Please design the screw that a user rolls with the thumb to set the jaw of a hand wrench. Take the seat it stands on as zero, with heights along its axis.

Its lower end turns in a notch 15 mm high, open at the front, whose floor is 11.6 mm from the axis, with 1 mm radii in its corners; end play is to be 0.1 to 0.3 mm. A fixed 6 mm pin stands 6 mm up from the seat on the axis and centres it. The pin is fitted after the screw is in place.

The jaw carries an 18 mm long nut, 1/2-10 Acme, left hand, class 2G. The nut's lower end moves from 17 mm with the jaws open to 72 mm with them closed. Above the nut is a 14 mm bore whose end comes down to 85.3 mm at full opening; the screw must stop it there.

Worst thrust is 22.3 kN down onto the seat. Hands and thread will be oily and gritty. Yearly need: 4,000.

Thumb, thrust and stop all act on one turned piece of C45, toughened to 30 HRC and blackened.

The knob is 14.8 mm long, which leaves 0.2 mm end play, and 22.5 mm across, about 0.3 mm short of the notch floor. Diamond knurling gives an oily thumb some hold, and chamfered rims clear the corners of the notch. Underneath, a 6.2 mm bore 7 mm deep runs on the pin without touching its end, so the thrust goes through the knob's face.

Above the knob the thread runs out in a relief 9.5 mm across and 4 mm long. That is the thinnest section: 22.3 kN / 70.9 mm² = 315 MPa, against a yield of about 700 MPa.

The tip ends at 85.3 mm to make the stop. With the jaws closed, 13.3 mm remains in the nut, of which 1.6 mm is the lead-in chamfer. That is short, but even there 22.3 kN bears about 108 MPa on the thread flanks.

CAD program (CadQuery, mm):

```python
"""Adjusting screw."""

import math
import cadquery as cq

NOTCH_L = 15
SCREW_L = 70.5
THREAD_D, PITCH, THREAD_ANGLE = 12.7, 2.54, 29
ROOT_D, ROOT_W = 9.6, 0.9
RELIEF_D, RELIEF_L = 9.5, 4  # the thread runs out in a groove above the knob
NUT_ROOT_D = 13.3
KNOB_D, KNOB_CHAMFER, END_PLAY = 22.5, 0.9, 0.2
KNURL_LINES, KNURL_ROWS, KNURL_PITCH = 40, 9, 3  # drawn without the part diamonds at its ends
KNURL_DEPTH, KNURL_ROOT_W, KNURL_ANGLE = 0.35, 0.4, 60
KNOB_L = NOTCH_L - END_PLAY
TIP = KNOB_L + SCREW_L
PIVOT_BORE = 6.2
PIVOT_DEPTH = 7


def thread_turn(root_d, root_w, open_d):
    """One turn of a left-hand Acme groove about z, from its root to where it opens."""
    open_w = root_w + abs(open_d - root_d) * math.tan(math.radians(THREAD_ANGLE / 2))
    helix = cq.Wire.makeHelix(PITCH, PITCH, root_d / 2, lefthand=True)
    return (
        cq.Workplane("XZ")
        .polyline([(root_d / 2, root_w / 2), (root_d / 2, -root_w / 2),
                   (open_d / 2, -open_w / 2), (open_d / 2, open_w / 2)])
        .close()
        .sweep(cq.Workplane(obj=helix), isFrenet=True)
    )


lead_in, knurl_r = (THREAD_D - RELIEF_D) / 2, KNOB_D / 2 - KNURL_DEPTH
aspect = math.pi * KNOB_D / (KNURL_LINES * KNURL_PITCH)


def diamond_outline(height):
    """Corners of a knurl diamond at a height above the knurl's root."""
    tip = (KNURL_PITCH - KNURL_ROOT_W) / 2 - height * math.tan(math.radians(KNURL_ANGLE / 2))
    return [(0, tip), (-tip * aspect, 0), (0, -tip), (tip * aspect, 0)]


low, high = -KNURL_DEPTH / 4, KNURL_DEPTH
diamond = (
    cq.Workplane("YZ", origin=(knurl_r + low, 0, 0))
    .polyline(diamond_outline(low)).close()
    .workplane(offset=high - low)
    .polyline(diamond_outline(high)).close()
    .loft(ruled=True)
)

screw = (
    cq.Workplane("XZ")
    .polyline([(0, 0), (knurl_r, 0), (knurl_r, KNOB_L),
               (RELIEF_D / 2, KNOB_L), (RELIEF_D / 2, KNOB_L + RELIEF_L), (THREAD_D / 2, KNOB_L + RELIEF_L),
               (THREAD_D / 2, TIP - lead_in), (RELIEF_D / 2, TIP), (0, TIP)])
    .close()
    .revolve(360, (0, 0, 0), (0, 1, 0))
)
screw = screw.cut(cq.Workplane("XY").circle(PIVOT_BORE / 2).extrude(PIVOT_DEPTH))

groove = thread_turn(ROOT_D, ROOT_W, NUT_ROOT_D)
for turn in range(math.ceil((SCREW_L - RELIEF_L) / PITCH) + 1):
    screw = screw.cut(groove.translate((0, 0, TIP - turn * PITCH)))

# Staggered rows of diamonds round the knob
first = (KNOB_L - (KNURL_ROWS - 1) * KNURL_PITCH / 2) / 2
knurl = [
    diamond.val().moved(
        cq.Location((0, 0, first + row * KNURL_PITCH / 2), (0, 0, 1), (row / 2 + line) * 360 / KNURL_LINES)
    )
    for row in range(KNURL_ROWS)
    for line in range(KNURL_LINES)
]
screw = screw.union(cq.Compound.makeCompound(knurl))

# Both rims of the knob are chamfered
for z, inward in ((0, 1), (KNOB_L, -1)):
    rim = (
        cq.Workplane("XZ")
        .polyline([(KNOB_D / 2 - KNOB_CHAMFER, z), (KNOB_D, z),
                   (KNOB_D, z + inward * (KNOB_D / 2 + KNOB_CHAMFER))])
        .close()
        .revolve(360, (0, 0, 0), (0, 1, 0))
    )
    screw = screw.cut(rim)

result = screw
```
